The forearm of a robot bolts to this ring, which is also the inner race of the gear's output bearing; it passes on 284 Nm in a collision and carries 156 Nm of tilt, and 6,000 are made a year. From the output face as zero, the forearm brings a 20 mm spigot, an O-ring round the rim and eight M8 screws on a 42 mm circle; a 58 mm lip seal runs from 0.5 to 5 mm, and 5 mm crossed rollers stand on a 62 mm circle at 11 mm, between races of 63 mm bore. Behind it, at 15 mm, sits a thin steel cup with a 20 H7 bore and a 3 mm boss, under a 5 mm clamp ring of the same bore, held by eight M6 x 20 screws on 30 mm and six tight 3 mm dowels, 8 mm long, on 26 mm.

Rollers and seal need hard, ground surfaces, while sixteen threads should stay tough. So the ring is forged in 100Cr6, machined soft, and hardened by induction on vee and seal land only.

The M8 and M6 threads run through the full 15 mm. The M6 circle is turned half a step from the M8 one, which leaves 2.2 mm between holes, and 2.3 mm remains between an M8 thread and the vee's relief.

Six tight dowels go in only if both pieces' holes are in line. Their seats are therefore ground last, through the reamed holes of the cup that will stay with this ring. Each seat is 3 mm wide and 5 deep, and ends on the step of a 2.8 mm hole, so the dowel can't wander forward.

A rear spigot of 19.98, 5.5 long, centres both cup and clamp ring. The front bore is 20 H7, 12 deep, and a 54 mm step takes the forearm's O-ring.

The model, in build123d:

```python
"""Output ring."""

import math
from build123d import *

BREAK = 0.3  # small chamfer
LEAD_IN = 0.5  # chamfer of pilots, bores and rims
ROOT_R = 0.4  # radius in turned corners
PILOT_PLAY = 0.02  # comes off each spigot
M6 = (6, 1)
M8 = (8, 1.25)
ROLLER_PCD = 62
ROLLER_D = 5
VEE = ROLLER_D / math.sqrt(2)  # from a roller's centre to the corners of its square track
RELIEF_W, RELIEF_DEPTH = 0.8, 0.2  # wheel relief at the root of each vee
INNER_SHOULDER_D = 61
FRONT_RACE_T = 6
COLLAR_L = 4.5
OUTPUT_D, OUTPUT_T = 58, 15  # the seal runs on it
OUTPUT_FACE_D, OUTPUT_STEP = 54, 0.7  # the step takes the driven link's O-ring
SEAL_LAND_L = 6.5
OUTPUT_BORE_D, OUTPUT_BORE_DEPTH = 20, 12  # H7, centres the driven link
PASSAGE_D = 15
CUP_SPIGOT_L = 5.5  # centres cup and clamp ring
OUTPUT_PCD, OUTPUT_HOLES = 42, 8  # M8
CUP_PCD = 30
CUP_SCREWS = 8
CUP_SCREW_ANGLE = 180 / CUP_SCREWS
DOWEL_PCD, DOWEL_D = 26, 3
DOWEL_DRILL_D, DOWEL_SEAT_L = 2.8, 5  # a dowel is shut in between the end of its ground seat and the clamp ring
DOWEL_ANGLES = (45, 90, 135, 225, 270, 315)
MOUTH_EDGE = 0.2
BOSS_BORE_D = 20
SEAL_AT = 0.5
RACE_SCREW_AT = SEAL_AT + COLLAR_L
ROLLERS_AT = RACE_SCREW_AT + FRONT_RACE_T


def half_section(*corners):
    """The half section of a round piece, from its corners as (diameter, height)."""
    with BuildSketch(Plane.XZ) as sketch:
        with BuildLine():
            Polyline(*[(d / 2, z) for d, z in corners], close=True)
        make_face()
    return sketch.sketch


def rims(piece, *corners):
    """The round edges of a piece at these (diameter, height)."""
    rounds = piece.edges().filter_by(GeomType.CIRCLE)
    return [e for e in rounds if any(math.hypot(2 * e.radius - d, e.arc_center.Z - z) < 0.001 for d, z in corners)]


def spaced(count, first=0):
    """Angles at even steps round the axis."""
    return [first + k * 360 / count for k in range(count)]


def polar(d, angle):
    return d / 2 * math.cos(math.radians(angle)), d / 2 * math.sin(math.radians(angle))


def mouths(pcd, angles, z, facing):
    """Planes for holes on a circle, in a face at z that looks up (1) or down (-1)."""
    return [Plane((*polar(pcd, a), z), z_dir=(0, 0, facing)) for a in angles]


def track(z):
    """Half section of the rollers' square track, with a relief at the root of each vee."""
    with BuildSketch(Plane.XZ) as sketch:
        with Locations((ROLLER_PCD / 2, z)):
            Rectangle(ROLLER_D, ROLLER_D, rotation=45)
            Rectangle(2 * (VEE + RELIEF_DEPTH), RELIEF_W)
    return sketch.sketch


spigot_d, end = BOSS_BORE_D - PILOT_PLAY, OUTPUT_T + CUP_SPIGOT_L
with BuildPart() as ring:
    revolve(half_section(
        (OUTPUT_BORE_D, 0), (OUTPUT_FACE_D, 0), (OUTPUT_FACE_D, OUTPUT_STEP), (OUTPUT_D, OUTPUT_STEP), (OUTPUT_D, SEAL_LAND_L),
        (INNER_SHOULDER_D, SEAL_LAND_L), (INNER_SHOULDER_D, OUTPUT_T), (spigot_d, OUTPUT_T), (spigot_d, end),
        (PASSAGE_D, end), (PASSAGE_D, OUTPUT_BORE_DEPTH), (OUTPUT_BORE_D, OUTPUT_BORE_DEPTH)), Axis.Z)
    chamfer(rims(ring, (OUTPUT_BORE_D, 0), (OUTPUT_D, OUTPUT_STEP), (spigot_d, end)), LEAD_IN)
    chamfer(rims(ring, (INNER_SHOULDER_D, SEAL_LAND_L), (INNER_SHOULDER_D, OUTPUT_T), (PASSAGE_D, end), (PASSAGE_D, OUTPUT_BORE_DEPTH)), BREAK)
    fillet(rims(ring, (OUTPUT_FACE_D, OUTPUT_STEP), (OUTPUT_D, SEAL_LAND_L), (spigot_d, OUTPUT_T), (OUTPUT_BORE_D, OUTPUT_BORE_DEPTH)), ROOT_R)
    revolve(track(ROLLERS_AT), Axis.Z, mode=Mode.SUBTRACT)
    with Locations(mouths(OUTPUT_PCD, spaced(OUTPUT_HOLES), 0, -1)):
        CounterSinkHole(M8[0] / 2, M8[0] / 2 + BREAK, OUTPUT_T, 90)
    with Locations(mouths(CUP_PCD, spaced(CUP_SCREWS, CUP_SCREW_ANGLE), 0, -1)):
        CounterSinkHole(M6[0] / 2, M6[0] / 2 + BREAK, OUTPUT_T, 90)
    with Locations(mouths(DOWEL_PCD, DOWEL_ANGLES, 0, -1)):
        CounterSinkHole(DOWEL_DRILL_D / 2, DOWEL_DRILL_D / 2 + MOUTH_EDGE, OUTPUT_T, 90)
    with Locations(mouths(DOWEL_PCD, DOWEL_ANGLES, OUTPUT_T, 1)):
        CounterSinkHole(DOWEL_D / 2, DOWEL_D / 2 + MOUTH_EDGE, DOWEL_SEAT_L, 90)

result = ring.part
```
